This part holds a rover wheel's two bearings and its gearmotor in the body's side wall. Positions are along the axle from the wall's outer face, outward positive.

- Wall: 2.5 mm nylon with a 24.3 mm hole; four M2.5 screws on a 21 mm square, from outside. Room outside the wall: 27.6 mm square.
- Bearings: 12 × 21 × 5 mm, at +1.8 to -3.2 and -18.2 to -23.2. A spring pushes the pair inward with 40 N.
- Cap: seats at +4, with a spigot 20.96 mm across and 1 mm long.
- A circlip sweeps 18.1 mm across, just behind the inner bearing. The 12 mm hub ends at -25.3.
- Gearmotor: face at -30.5, pilot 10 × 1.5 mm, four M2 threads on a 14.5 mm circle, on the wall screws' diagonals. It gives up to 1.5 N m.
- A hard landing loads the outer bearing with 1,030 N and the inner with 430 N.
- Twelve a year.

Bearings and gearbox must share one axis, so a single cup holds them all. It is turned from aluminium 6061-T6. Both 21 H7 seats and the 10 mm motor pilot are bored in one chucking, which keeps them in line; the flange is squared afterwards on the mill.

The barrel is 24 mm across, to slide through the wall, and has 1.5 mm of metal round the bearings. Behind the inner bearing the bore steps down to 19 mm. That step stops the outer ring against the spring, and still clears the circlip by 0.45 mm all round.

A floor 2.5 mm thick carries the motor, whose screws go in through the open bore before the hub. Outside, a flange 27 mm square and 4 mm thick bears on the nylon and takes the four wall screws.

The model, in FreeCAD:

```python
"""Bearing housing. Both bearing seats, 21 H7, and the gearbox's pilot, 10 H7, are bored in one chucking."""

import math
import FreeCAD as App
import Part
from FreeCAD import Vector

CLEAR = {2: 2.4, 2.5: 2.9, 3: 3.4, 4: 4.5}
BEARING_D = 21
BEARING_W = 5
BEARING_GAP = 15
FLANGE_W, FLANGE_T, FLANGE_R, FLANGE_HOLES, BARREL_D, BARREL_BORE = 27, 4, 3, 21, 24, 19
SPIGOT_L = 1
BULKHEAD = 2.5
MOTOR_FACE = -30.5
WAVE_H = 1.2
SEAT_END = FLANGE_T - SPIGOT_L - WAVE_H
INNER_BEARING = SEAT_END - 2 * BEARING_W - BEARING_GAP
LEAD_IN = 0.3
MOTOR_PILOT = 10
MOTOR_PCD = 14.5


def polar(radius, angle, z=0):
    return Vector(radius * math.cos(math.radians(angle)), radius * math.sin(math.radians(angle)), z)


def ring_of(diameter, count, start=0, z=0):
    return [polar(diameter / 2, start + 360 * k / count, z) for k in range(count)]


def grid_of(wide, long):
    return [Vector(sx * wide / 2, sy * long / 2, 0) for sx, sy in ((1, 1), (-1, 1), (-1, -1), (1, -1))]


MOTOR_HOLES = ring_of(MOTOR_PCD, 4, 45, MOTOR_FACE)
DRIVE_HOLES = grid_of(FLANGE_HOLES, FLANGE_HOLES)


def turned(outline):
    """A solid of revolution about z from (diameter, z) corners."""
    points = [Vector(d / 2, 0, z) for d, z in outline]
    face = Part.Face(Part.makePolygon(points + points[:1]))
    return face.revolve(Vector(0, 0, 0), Vector(0, 0, 1), 360)


def flange_plate(width, thickness):
    plate = Part.makeBox(width, width, thickness, Vector(-width / 2, -width / 2, 0))
    corners = [e for e in plate.Edges if e.BoundBox.ZLength > thickness / 2]
    return plate.makeFillet(FLANGE_R, corners)


c, floor = LEAD_IN, MOTOR_FACE + BULKHEAD
housing = flange_plate(FLANGE_W, FLANGE_T)
housing = housing.fuse(turned([(0, MOTOR_FACE), (BARREL_D - 4 * c, MOTOR_FACE), (BARREL_D, MOTOR_FACE + 2 * c), (BARREL_D, 0), (0, 0)])).removeSplitter()
housing = housing.cut(turned([(0, FLANGE_T), (BEARING_D + 4 * c, FLANGE_T), (BEARING_D, FLANGE_T - 2 * c), (BEARING_D, INNER_BEARING), (BARREL_BORE, INNER_BEARING), (BARREL_BORE, floor),
                              (MOTOR_PILOT, floor), (MOTOR_PILOT, MOTOR_FACE + c), (MOTOR_PILOT + 2 * c, MOTOR_FACE), (0, MOTOR_FACE)]))
holes = [Part.makeCylinder(CLEAR[2.5] / 2, FLANGE_T, p) for p in DRIVE_HOLES]
holes += [Part.makeCylinder(1.1, BULKHEAD, p) for p in MOTOR_HOLES]
housing = housing.cut(holes).removeSplitter()

result = housing
Part.show(result)
```
